At each end of a lift's overhead beam, two cheeks hold a rope-sheave axle and hang the beam on the post. This is the cheek without the axle's keeper.

Datum: the post's front face, the beam's middle plane and the beam's underside.
- Post: M12 bolts 138 mm from the middle plane, 65 mm below and 5 mm above the underside.
- Beam: a channel with its outer side 100 mm from the middle plane, 65 mm high, ending 129.5 mm from the post.
- Axle: 25 mm, 44 mm from the post and 15 mm below the underside. Its end has a 1 mm chamfer and is flush with the cheek's outer face, 106 mm from the middle plane.
- Rope guard: two M6 screws, 32 and 56 mm from the post, 44 mm up.
- A sloping apron closes the space below the beam's end, rising 105 mm over a run of 100 mm.

Worst load from the axle: 42 kN, at 45 degrees down and toward the beam. 1,200 a year, for indoor use.

One folded plate can hold both the axle and the post bolts, so no weld lies between them. I use 6 mm S235, laser-cut and folded to an 8 mm inside radius: a side 174 mm long and 170 mm high, and a flange reaching 160 mm from the middle plane.

The side laps the beam by 44.5 mm, where it is welded. Its top is level with the beam's, and its lower inner corner is cut along the apron's slope.

The axle's chamfer leaves 5 mm of the plate to bear on, so the 25.3 mm axle hole sees 42 kN / (25 x 5 mm) = 336 MPa of bearing pressure. That is above the 235 MPa yield, but a confined pin hole bears about 1.5 times yield, 352 MPa, and this is a fault load. The margin is only 5%. The vertical part, 30 kN, goes into two M12 bolts. The axle hole is laser-cut; bolt and screw holes are drilled to size. Powder coat finishes it.

The part in CadQuery (millimetres):

```python
"""Plain cheek.

The post's front face is at x = -9, with +x into the post; the beam's middle plane is y = 0 and its underside z = 4970.
"""

import cadquery as cq

OUTER_T = 6
SHIM_T = 3
OUTER_FRONT = -SHIM_T - OUTER_T
BOLT_Y = 138
BEAM_BOLT_Z = (4905, 4975)
BEAM_W = 200
BEAM_H = 65
BEAM_Z = 4970
CHEEK_T = 6
CHEEK_X = -183
CHEEK_Z = 4865
APRON_RUN = 100
ROPE_X = 15
ROPE_R = 68
AXLE_D = 25
TOP_AXLE = (ROPE_X - ROPE_R, 4955)
ROPE_GUARD_SCREWS = [(TOP_AXLE[0] + x, BEAM_Z + BEAM_H - 21) for x in (-12, 12)]

y, top = BEAM_W / 2, BEAM_Z + BEAM_H
mid = (CHEEK_Z + top) / 2
plate = cq.Workplane("XZ", origin=(0, y, 0))
flange = cq.Workplane("YZ", origin=(OUTER_FRONT, 0, 0))

cheek = (
    cq.Workplane("XY", origin=(0, 0, CHEEK_Z))
    .polyline([
        (CHEEK_X, y),
        (OUTER_FRONT, y),
        (OUTER_FRONT, BOLT_Y + 22),
        (OUTER_FRONT - CHEEK_T, BOLT_Y + 22),
        (OUTER_FRONT - CHEEK_T, y + CHEEK_T),
        (CHEEK_X, y + CHEEK_T),
    ])
    .close()
    .extrude(top - CHEEK_Z)
    .edges(cq.selectors.NearestToPointSelector((OUTER_FRONT, y, mid)))
    .fillet(8 + CHEEK_T)
    .edges(cq.selectors.NearestToPointSelector((OUTER_FRONT - CHEEK_T, y + CHEEK_T, mid)))
    .fillet(8)
)

cheek = (
    cheek.copyWorkplane(plate)
    .polyline([(CHEEK_X, BEAM_Z), (CHEEK_X, CHEEK_Z), (CHEEK_X + APRON_RUN, CHEEK_Z)])
    .close()
    .cutBlind(-CHEEK_T)
    .copyWorkplane(flange)
    .pushPoints([(BOLT_Y, z) for z in BEAM_BOLT_Z])
    .circle(13.5 / 2)
    .cutBlind(-CHEEK_T)
    .copyWorkplane(plate)
    .pushPoints([TOP_AXLE])
    .circle((AXLE_D + 0.3) / 2)
    .cutBlind(-CHEEK_T)
    .copyWorkplane(plate)
    .pushPoints(ROPE_GUARD_SCREWS)
    .circle(6.6 / 2)
    .cutBlind(-CHEEK_T)
)

result = cheek
```
